This is the spine of a ball-caged toy quadcopter. Heights are from the floor, radii from the ball's axis, in mm.
- Four upright 7 x 20 motors: radius 40.5, at 45° and every 90°, can tops at 46.3, shafts up.
- Four feet to stand on: radius 50.5, same angles, tops at 32, a 1.4 screw up each.
- Eight 2.4 pegs, tops at 39: 66.3 out along 0, 90, 180 and 270°, 6.8 to either side.
- Four 5 mm emitters in 6 mm sleeves, looking out along those lines: height 40, flange backs at radius 65.
- A 32 round board, underside at 37.2. Two screws at radius 13.4, 22.5 and 202.5°, pass through it into a clear dome seated at 43. A 5 square foam block, 4 high, stands on it over the barometer, at x -11.5. The board's switch knob comes out at 270°, at heights 34 to 36, and sweeps 2 to either side.
- A lower shell meets it at 30, with four screws at radius 25 on the 45° lines. Its cups bear the motors from below and grip their lower ends. Its round hub, 43 across, and the battery box across it, 50.4 along x by 25.6, are open on top.

A knock loads each motor with 3.3 N. Wires must reach every motor and emitter. Keep it light; 100,000 a year.

One moulding has to place motors, board and sensors, so their positions don't depend on joints. Only the motors' lower ends are centred across one, by the lower shell's cups. I mould it in polypropylene with 0.7 mm walls, open below, so that a straight-pull tool forms it and the motors, board and sensors go in from underneath.

Each motor slides up a sleeve to a lip, which takes the lift. Only the top 2.4 mm grips the can, on a 6.9 mm bore. Three slots let it spread, so 0.1 mm of interference doesn't split the thin wall.

Hollow arms carry the motor wires. The spokes are channels 4.6 mm wide, open below, with one clip each to hold the sensor wires. They end in cases that back the emitters' flanges, grip their sleeves and fit over the pegs.

Bosses reach 0.8 mm below the seam to locate the lower shell, and webs brace them with 1.4 mm left beneath for wires. Two wells let the clear dome's bosses come down close to the board, and a shallow pocket holds the foam.

The model, in build123d:

```python
"""Frame."""

from functools import cache
from math import radians, tan
from build123d import *

WALL = 0.7
DRAFT = 1.0
LONG_DRAFT = 0.6  # on ribs, bosses and deep tubes
PLAY = 0.1
GRIP = 0.1  # interference of the press fits
PILOT_D = 1.1
PILOT_DEPTH = 4.8
CLEAR_D = 1.5
BOSS_D = 3.0
FOOT_R = 50.5
FOOT_TOP = 32.0
PEG_R = 66.3
PEG_Y = 6.8
HUB_R, HUB_BOTTOM, SEAM, HUB_TOP, HUB_EDGE, HUB_HOLE_D = 21.5, 7.0, 30.0, 43.0, 1.8, 28.5
MOTOR_R, ARM_ANGLE = 40.5, 45.0
ARM_ROOT, ARM_END, ARM_ROOT_W, ARM_END_W, ARM_EDGE = 17.0, 38.0, 8.0, 4.8, 1.8
ARM_ROOT_TOP, ARM_END_TOP = 41.5, 38.0
ARM_SCREW_R = 25.0
SPIGOT_H = 0.8
WIRE_WAY = 1.4
ARM_BOSS_TOP = 39.8
POD_D = 10.6
POD_COLLAR = 34.5
POD_STEP = 1.0
POD_SLEEVE_D, POD_TOP, POD_LIP_D, POD_SLOT_W, POD_SLOT_Z = 8.8, 47.0, 5.6, 1.4, 39.5
POD_LAND = 2.4  # the slotted top of the sleeve grips the can over this length
LINK_W, LINK_TOP = 4.8, 35.4
EAR_D, EAR_STEP, EAR_CAP_D, EAR_TOP, EAR_EDGE = 6.7, 34.0, 5.4, 37.5, 1.5
SPOKE_W, SPOKE_BOTTOM, SPOKE_TOP = 4.6, 38.8, 42.6
CLIP_R, CLIP_L, CLIP_REACH = 46.7, 3.0, 2.0
CASE_IN_R, CASE_W, CASE_BOTTOM, CASE_TOP, SOCKET_D = 57.0, 9.6, 35.0, 44.2, 4.1
CASE_OUT_R = PEG_R + SOCKET_D / 2
SENSOR_Z, SENSOR_R = 40.0, 65.0  # SENSOR_R: back of the LED's flange
LEG_PITCH = 2.54
LEG_T = 0.5
SLEEVE_D = 6.0
SLEEVE_SQUEEZE = 0.3  # in the end wall of a sensor case
BOX_L = 50.4
BOX_W = 25.6
BOX_CORNER = 2.0
PAD_CORNER = 1.0  # of the foam block
BOARD_D, BOARD_T, BOARD_Z = 32.0, 0.8, 37.2
BOARD_TOP = BOARD_Z + BOARD_T
BOARD_SCREW_R = 13.4
BOARD_SCREW_ANGLE = 22.5
REST_ANGLE, REST_L, REST_LAP = 135.0, 2.0, 0.8  # two ribs keep the board from rocking on its screws
BAROMETER_AT, BARO_PAD_SIZE, BARO_GAP, BARO_POCKET = (-11.5, 0.0), (5.0, 5.0, 4.0), 3.0, 1.5  # dry open-cell foam, squeezed 25%
MOTOR_D = 7.0


def lean(height, draft=DRAFT):
    """How far a drafted wall moves over that height."""
    return abs(height) * tan(radians(draft))


def outline(*corners, on=Plane.XZ):
    """A sketch through the corners; a third number rounds that corner."""
    with BuildSketch(on) as sketch:
        Polygon(*[c[:2] for c in corners], align=None)
        for u, v, *radius in corners:
            if radius and radius[0] > 0:
                fillet(sketch.vertices().sort_by_distance((u, v, 0))[0], radius[0])
    return sketch.sketch


def channel(x, width, base, crest, edge=0.0, y=0.0):
    """The section at x of a drafted bar: that wide at its base, with round edges at its crest."""
    half, top = width / 2, width / 2 - lean(crest - base, LONG_DRAFT)
    return outline((y - half, base), (y + half, base), (y + top, crest, edge), (y - top, crest, edge), on=Plane.YZ.offset(x))


def arch(x, width, base):
    """The section at x of a slot, open below, that closes round a rim sensor."""
    half = width / 2
    foot = half + lean(SENSOR_Z - base)
    with BuildSketch(Plane.YZ.offset(x)) as sketch:
        with BuildLine():
            Polyline((-half, SENSOR_Z), (-foot, base), (foot, base), (half, SENSOR_Z))
            ThreePointArc((half, SENSOR_Z), (0, SENSOR_Z + half), (-half, SENSOR_Z))
        make_face()
    return sketch.sketch


def pin(d, root, tip, draft=LONG_DRAFT, lead=0.0):
    """A drafted round boss or hole about Z, d across at its root; lead chamfers its tip."""
    r = d / 2 - lean(tip - root, draft)
    end = [(r, tip - lead * (1 if tip > root else -1)), (r - lead, tip)] if lead else [(r, tip)]
    with BuildPart() as part:
        revolve(outline((0, root), (d / 2, root), *end, (0, tip)))
    return part.part


def block(x0, x1, y0, y1, root, tip, draft=LONG_DRAFT, corner=0.0):
    """A drafted rib, pad or pocket that has those sizes at its root."""
    way = 1 if tip > root else -1
    with BuildPart() as part:
        with BuildSketch(Plane(origin=((x0 + x1) / 2, (y0 + y1) / 2, root), x_dir=(1, 0, 0), z_dir=(0, 0, way))) as plan:
            Rectangle(abs(x1 - x0), abs(y1 - y0))
            if corner:
                fillet(plan.vertices(), corner)
        extrude(amount=abs(tip - root), taper=draft)
    return part.part


def pilot(face):
    """The hole for a screw that enters that face from below, with its lead-in."""
    r, lead = PILOT_D / 2, (CLEAR_D - PILOT_D) / 2
    with BuildPart() as part:
        revolve(outline((0, face), (r + lead, face), (r, face + lead), (r - lean(PILOT_DEPTH, LONG_DRAFT), face + PILOT_DEPTH), (0, face + PILOT_DEPTH)))
    return part.part


def round_axis(feature, count, start=0.0):
    """Copies of a feature, evenly spaced about Z."""
    return [feature.rotate(Axis.Z, start + k * 360 / count) for k in range(count)]


def arm_bar(inset, *ridge):
    """Half of an arm, from the seam to its ridge line (r, z), tapered in plan and rounded along the ridge."""
    root, end, way = ARM_ROOT_W / 2 - inset, ARM_END_W / 2 - inset, 1 if ridge[0][1] > SEAM else -1
    with BuildPart() as part:
        plan = outline((ARM_ROOT, -root), (ARM_END, -end), (ARM_END, end), (ARM_ROOT, root), on=Plane(origin=(0, 0, SEAM), x_dir=(1, 0, 0), z_dir=(0, 0, way)))
        extrude(plan, SEAM - HUB_BOTTOM, taper=LONG_DRAFT)
        extrude(outline(*ridge, (ARM_END, SEAM), (ARM_ROOT, SEAM)), ARM_ROOT_W, both=True, mode=Mode.INTERSECT)
        along = part.edges().filter_by(lambda e: abs((e % 0.5).X) > 0.5 and abs(e.center().Z - SEAM) > 1)
        fillet(along, ARM_EDGE - inset)
    return part.part


@cache
def frame_body(inset):
    """The frame's outside, or what lies that far inside it."""
    with BuildPart() as arm:
        add(arm_bar(inset, (ARM_ROOT, ARM_ROOT_TOP - inset), (ARM_END, ARM_END_TOP - inset)))
        extrude(channel(MOTOR_R, LINK_W - 2 * inset, SEAM, LINK_TOP - inset, ARM_EDGE - inset), FOOT_R - MOTOR_R, dir=(1, 0, 0))
        split(bisect_by=Plane(origin=(FOOT_R - EAR_D / 2 + 3 * (WALL - inset), 0, SEAM), z_dir=(-1, 0, -lean(1))))
        collar, sleeve, top, step = POD_D / 2 - inset, POD_SLEEVE_D / 2 - inset, POD_TOP - inset, POD_COLLAR - inset
        seat = sleeve - (POD_SLEEVE_D / 2 - WALL - (MOTOR_D - GRIP) / 2) * inset / WALL
        land = [(sleeve, top - POD_LAND - WALL), (seat, top - POD_LAND)] if inset else []
        with BuildPart(mode=Mode.PRIVATE) as pod:
            revolve(outline((0, SEAM), (collar, SEAM), (collar - lean(step - SEAM), step), (sleeve + lean(top - step - POD_STEP, LONG_DRAFT), step + POD_STEP),
                            *land, (seat, top, WALL / 2 - inset), (0, top)))
        with Locations((MOTOR_R, 0)):
            add(pod.part)
        with BuildPart(mode=Mode.PRIVATE) as ear:
            if inset:
                add(pin(EAR_D - 2 * inset, SEAM, FOOT_TOP + WALL - inset))
            else:
                revolve(outline((0, SEAM), (EAR_D / 2, SEAM), (EAR_D / 2 - lean(EAR_STEP - SEAM), EAR_STEP, WALL / 2), (EAR_CAP_D / 2, EAR_STEP),
                                (EAR_CAP_D / 2 - lean(EAR_TOP - EAR_STEP), EAR_TOP, EAR_EDGE), (0, EAR_TOP)))
        with Locations((FOOT_R, 0)):
            add(ear.part)
    with BuildPart() as spoke:
        extrude(channel(ARM_ROOT, SPOKE_W - 2 * inset, SPOKE_BOTTOM, SPOKE_TOP - inset, WALL * 0.75 - inset), CASE_IN_R - ARM_ROOT + 2 * WALL, dir=(1, 0, 0))
        add(block(CASE_IN_R + inset, PEG_R, inset - CASE_W / 2, CASE_W / 2 - inset, CASE_BOTTOM, CASE_TOP - inset, corner=max(WALL / 2 - inset, 0)))
        half = SOCKET_D / 2 - inset  # the ends of the cross piece take the pegs
        add(block(PEG_R - half, PEG_R + half, -PEG_Y - half, PEG_Y + half, CASE_BOTTOM, CASE_TOP - inset, corner=half - PLAY))
    with BuildPart() as part:
        revolve(outline((0, SEAM), (HUB_R - inset, SEAM), (HUB_R - inset - lean(HUB_TOP - inset - SEAM), HUB_TOP - inset, HUB_EDGE - inset), (0, HUB_TOP - inset)))
        add(round_axis(arm.part, 4, ARM_ANGLE))
        add(round_axis(spoke.part, 4))
    return part.part


@cache
def frame_openings():
    """(those that the core forms from below, those that the cavity forms from above)"""
    with BuildPart() as under_spoke:  # vents the barometer, lets the wires be laid in and, at 270°, the switch knob out
        extrude(channel(ARM_ROOT, SPOKE_W + 2 * PLAY + 2 * lean(SPOKE_BOTTOM - SEAM, LONG_DRAFT), SEAM, SPOKE_BOTTOM), CASE_IN_R - ARM_ROOT + 2 * WALL,
                dir=(1, 0, 0))
    with BuildPart() as sensor:
        extrude(arch(SENSOR_R - 2 * WALL, LEG_PITCH + 2 * LEG_T, CASE_BOTTOM), 2 * WALL, dir=(1, 0, 0))
    with BuildPart() as end_wall:
        extrude(arch(CASE_OUT_R - 2 * WALL, SLEEVE_D - SLEEVE_SQUEEZE, CASE_BOTTOM), 3 * WALL, dir=(1, 0, 0))
    pilots = [pilot(SEAM - SPIGOT_H).moved(Pos(ARM_SCREW_R, 0)), pilot(FOOT_TOP).moved(Pos(FOOT_R, 0))]
    below = [copy for shape in (under_spoke.part, sensor.part, end_wall.part) for copy in round_axis(shape, 4)]
    below += [copy for shape in pilots for copy in round_axis(shape, 4, ARM_ANGLE)]

    with BuildPart() as pod:
        add(pin(POD_LIP_D, POD_TOP, POD_TOP - WALL))
        half = POD_SLOT_W / 2
        for angle in (-90, 0, 90):
            add(block(POD_LIP_D / 2 - WALL / 2, POD_D / 2, -half, half, POD_TOP, POD_SLOT_Z).rotate(Axis.Z, angle))
    side, clip_top = WALL - SPOKE_W / 2, SPOKE_BOTTOM + WALL
    over_clip = block(CLIP_R - CLIP_L / 2 - PLAY, CLIP_R + CLIP_L / 2 + PLAY, side - PLAY / 2, side + CLIP_REACH + PLAY, SPOKE_TOP, clip_top)
    with BuildPart() as well:  # takes a boss of the clear dome
        add(pin(BOSS_D + 3 * PLAY, HUB_TOP, BOARD_TOP + WALL))
        add(pin(CLEAR_D, BOARD_TOP + WALL, BOARD_TOP, 0))
    half = BARO_PAD_SIZE[0] / 2
    over_pad = block(-half, half, -half, half, HUB_TOP, BOARD_TOP + BARO_PAD_SIZE[2], 0, PAD_CORNER).moved(Pos(*BAROMETER_AT))
    above = [over_pad] + round_axis(pod.part.moved(Pos(MOTOR_R, 0)), 4, ARM_ANGLE) + round_axis(over_clip, 4)
    return below, above + round_axis(well.part.moved(Pos(BOARD_SCREW_R, 0)), 2, BOARD_SCREW_ANGLE)


@cache
def make_frame():
    below, above = frame_openings()
    with BuildPart() as frame:
        add(frame_body(0))
        add(block(-BOX_L / 2, BOX_L / 2, -BOX_W / 2, BOX_W / 2, SEAM, SEAM + WALL, corner=BOX_CORNER))  # roofs the ends of the battery box, beyond the hub
        add(frame_body(WALL), mode=Mode.SUBTRACT)
        add(pin(HUB_HOLE_D, HUB_TOP - WALL, HUB_TOP), mode=Mode.SUBTRACT)
        with PolarLocations(BOARD_SCREW_R, 2, BOARD_SCREW_ANGLE):  # board posts
            add(pin(BOSS_D + 3 * PLAY + 2 * WALL, HUB_TOP, BOARD_TOP))
        rest = BOARD_D / 2 - REST_LAP
        add(round_axis(block(rest, rest + REST_L, -WALL / 2, WALL / 2, HUB_TOP - WALL, BOARD_TOP), 2, REST_ANGLE))
        with PolarLocations(ARM_SCREW_R, 4, ARM_ANGLE):
            add(pin(BOSS_D, ARM_BOSS_TOP, SEAM - SPIGOT_H, lead=0.2))
        # Webs brace the arm bosses, through which the lower shell ties the slotted hub together; the motor leads pass under them
        web = block(ARM_SCREW_R - WALL / 2, ARM_SCREW_R + WALL / 2, -ARM_ROOT_W / 2, ARM_ROOT_W / 2, ARM_ROOT_TOP, SEAM + WIRE_WAY)
        add(round_axis(web.rotate(Axis.Z, ARM_ANGLE) & frame_body(WALL / 2), 4))
        r = SENSOR_R - WALL - PLAY  # the LED's flange bears on this rib
        add(round_axis(block(r, r + WALL, WALL / 2 - CASE_W / 2, CASE_W / 2 - WALL / 2, CASE_TOP - WALL / 2, SPOKE_BOTTOM), 4))
        with Locations(BAROMETER_AT):  # pocket for the barometer's pad
            half, floor = BARO_PAD_SIZE[0] / 2, BOARD_TOP + BARO_GAP
            add(block(-half - WALL, half + WALL, -half - WALL, half + WALL, HUB_TOP, floor - BARO_POCKET, corner=PAD_CORNER + WALL))
            add(block(-half, half, -half, half, floor - BARO_POCKET, floor, 0, PAD_CORNER), mode=Mode.SUBTRACT)
        add(below + above, mode=Mode.SUBTRACT)
        side = WALL - SPOKE_W / 2
        add(round_axis(block(CLIP_R - CLIP_L / 2, CLIP_R + CLIP_L / 2, side - WALL / 2, side + CLIP_REACH, SPOKE_BOTTOM, SPOKE_BOTTOM + WALL, 0), 4))
    return frame.part


result = make_frame()
```
